Hung under a camera head's arm, this housing holds the roll drive. Taken from the roll axis and the drive's front face, the arm's flat foot lies 74 mm above the axis, with four M5 screws in a 66 mm square centred 36 mm behind the face; a cable comes down through it 58 mm behind. The drive is 108 mm across, has six M4 threads on a 42 mm radius and a 64 mm turning flange that stands 8 mm out in front, and its board and leads need 100 mm behind. About 25 kg overhangs 0.36 m ahead of the face. Motor heat must be shed. The need is 12 a year.

The overhang turns the joint with the arm by 25 × 9.81 × 0.396 = 97 N m. Over screws 66 mm apart, two to a side, that is about 0.7 kN each. The top therefore becomes a solid pad, 82 mm wide and 86 mm long, with M5 threads 15 mm deep that stay clear of the cavity. An 18 mm hole in it admits the cable.

The shell is milled from a 6061-T6 block, from both ends, and painted, so that load and heat share one piece of metal. The drive is screwed to a 6 mm front wall with a 68 mm opening for its flange. Behind, the room is 102 mm deep inside a 4.5 mm wall. Three lobes centre the drive with 0.25 mm of clearance and take the cover's M3 screws. A hollow chin, 72 mm wide, extends 76 mm below the axis.

The part in FreeCAD (millimetres):

```python
"""Roll shell, drawn where it hangs in the head: the roll axis runs along x at z = -686, and the drive's front face lies at x = 328 and looks toward -x."""

import math
import FreeCAD as App
import Part
from FreeCAD import Vector

ROLL_Z = -686
ROLL_X = 328
DRIVE_D = 108
SHELL_FRONT = 6
ARM_FOOT_Z = -612
X = Vector(1, 0, 0)
Z = Vector(0, 0, 1)
BOTH = (-1, 1)
CLEARANCE = {3: 3.4, 4: 4.5, 5: 5.5, 6: 6.6, 8: 9, 10: 11, 12: 13.5}
CORE = {3: 2.5, 4: 3.3, 5: 4.2, 6: 5, 8: 6.8, 10: 8.5, 12: 10.3, 16: 14}


def polar(r, angle, z=0):
    a = math.radians(angle)
    return Vector(r * math.cos(a), r * math.sin(a), z)


def ring_of(count, r, z, start=0):
    return [polar(r, start + 360 * k / count, z) for k in range(count)]


def line(a, b):
    return Part.LineSegment(a, b).toShape()


def arc(a, b, c):
    return Part.Arc(a, b, c).toShape()


def rounding(centre, a, b):
    """The shorter arc about centre from a to b."""
    middle = (a - centre) + (b - centre)
    middle.normalize()
    return arc(a, centre + middle * (a - centre).Length, b)


def prism(edges, top, bottom):
    face = Part.Face(Part.Wire(edges))
    face.translate(Vector(0, 0, top))
    return face.extrude(Vector(0, 0, bottom - top))


def drilled(places, way, d, depth, point=False):
    """Tools for holes that start at places and go in along way."""
    tools = [Part.makeCylinder(d / 2, depth, p, way) for p in places]
    if point:
        tools += [Part.makeCone(d / 2, 0, 0.3 * d, p + way * depth, way) for p in places]
    return tools


def cleared(places, way, m, depth, sunk=False):
    """Clearance holes for screws of size m, plain or countersunk."""
    tools = drilled(places, way, CLEARANCE[m], depth)
    if sunk:
        tools += [Part.makeCone(1.12 * m, 0.42 * m, 0.7 * m, p, way) for p in places]
    return tools


def tapped(places, way, m, depth, blind=False):
    tools = drilled(places, way, m, depth)
    if blind:
        tools += drilled(places, way, CORE[m], depth + 2 * (m - CORE[m]), point=True)
    return tools


DRIVE_SCREWS = ring_of(6, 42, SHELL_FRONT)
ARM_FOOT_SCREWS = [Vector(364 + a * 33, b * 33, ARM_FOOT_Z) for a in BOTH for b in BOTH]


def drive_room(r, start, corner):
    """Across a shell: three lobes centre the drive and take the cover's screws."""
    lobe_r = 7
    lobe_at = DRIVE_D / 2 + 7.25
    inner = r - corner
    reach = lobe_r + corner
    turn = math.degrees(math.acos((inner ** 2 + lobe_at ** 2 - reach ** 2) / (2 * inner * lobe_at)))
    edges = []
    for k in range(3):
        angle = start + 120 * k
        lobe = polar(lobe_at, angle)
        c1, c2 = polar(inner, angle - turn), polar(inner, angle + turn)
        q1 = lobe + (c1 - lobe) * (lobe_r / reach)
        q2 = lobe + (c2 - lobe) * (lobe_r / reach)
        edges += [
            rounding(c1, polar(r, angle - turn), q1),
            arc(q1, polar(lobe_at - lobe_r, angle), q2),
            rounding(c2, q2, polar(r, angle + turn)),
            arc(polar(r, angle + turn), polar(r, angle + 60), polar(r, angle + 120 - turn)),
        ]
    return edges


ROLL_DEPTH = 102
SHELL_R = 63
CHIN = (36, 76)
ROLL_COVER_SCREWS = ring_of(3, 58.5, -ROLL_DEPTH)
ARM_FOOT_X = (320, 408)
ARM_FOOT_HALF = 41
# x up, y along y, z toward the front
ROLL_DRIVE = App.Placement(Vector(ROLL_X, 0, ROLL_Z), App.Rotation(Vector(0, 1, 0), -90))


def blend(half, side, way, r=10.2):
    """Where a flank at y = side * half runs into the shell: the rounding's centre, its end on the shell and its end on the flank."""
    y = half + r
    x = way * math.sqrt((SHELL_R + r) ** 2 - y ** 2)
    centre = Vector(x, side * y, 0)
    return centre, centre * (SHELL_R / (SHELL_R + r)), Vector(x, side * half, 0)


def roll_outline():
    """Across the roll drive, with x up: the shell and the chin under it."""
    half, low = CHIN
    r = 14.5
    c1, shell1, flank1 = blend(half, 1, -1)
    c2, shell2, flank2 = blend(half, -1, -1)
    a, b = Vector(-low + r, -half, 0), Vector(-low, -half + r, 0)
    c, d = Vector(-low, half - r, 0), Vector(-low + r, half, 0)
    return [
        arc(shell1, Vector(SHELL_R, 0, 0), shell2),
        rounding(c2, shell2, flank2),
        line(flank2, a),
        rounding(Vector(-low + r, -half + r, 0), a, b),
        line(b, c),
        rounding(Vector(-low + r, half - r, 0), c, d),
        line(d, flank1),
        rounding(c1, flank1, shell1),
    ]


def arm_foot_outline():
    """The arm's foot on top of the shell."""
    top = ARM_FOOT_Z - ROLL_Z
    c1, shell1, flank1 = blend(ARM_FOOT_HALF, 1, 1)
    c2, shell2, flank2 = blend(ARM_FOOT_HALF, -1, 1)
    a, b = Vector(top, ARM_FOOT_HALF, 0), Vector(top, -ARM_FOOT_HALF, 0)
    return [
        arc(shell2, Vector(SHELL_R, 0, 0), shell1),
        rounding(c1, shell1, flank1),
        line(flank1, a),
        line(a, b),
        line(b, flank2),
        rounding(c2, flank2, shell2),
    ]


# The shell and the foot, in the drive's frame
p = prism(roll_outline(), SHELL_FRONT, -ROLL_DEPTH)
p = p.fuse(prism(arm_foot_outline(), SHELL_FRONT, ROLL_X - ARM_FOOT_X[1])).removeSplitter()

# Room for the drive and in the chin
room = prism(drive_room(SHELL_R - 4.5, 0, 10.2), 0, -ROLL_DEPTH)
chin_low = CHIN[1] - 4
chin_half = CHIN[0] - 4
chin = Part.makeBox(chin_low, 2 * chin_half, ROLL_DEPTH, Vector(-chin_low, -chin_half, -ROLL_DEPTH))
chin = chin.makeFillet(10.5, [e for e in chin.Edges if abs(e.CenterOfMass.x + chin_low) < 0.01 and e.BoundBox.ZLength > 1])
p = p.cut(room.fuse(chin)).removeSplitter()

# The holes in the front wall, against which the direct drive is screwed and sheds its heat
p = p.cut(drilled([Vector(0, 0, SHELL_FRONT)], -Z, 68, SHELL_FRONT))
p = p.cut(cleared(DRIVE_SCREWS, -Z, 4, SHELL_FRONT, sunk=True))
p = p.cut(tapped(ROLL_COVER_SCREWS, Z, 3, 8, blind=True))

p = p.transformed(ROLL_DRIVE.toMatrix())

# The holes in the arm's foot
p = p.cut(tapped(ARM_FOOT_SCREWS, -Z, 5, 15, blind=True))
p = p.cut(drilled([Vector(386, 0, ARM_FOOT_Z)], -Z, 18, 22))

result = p.removeSplitter()
Part.show(result)
```
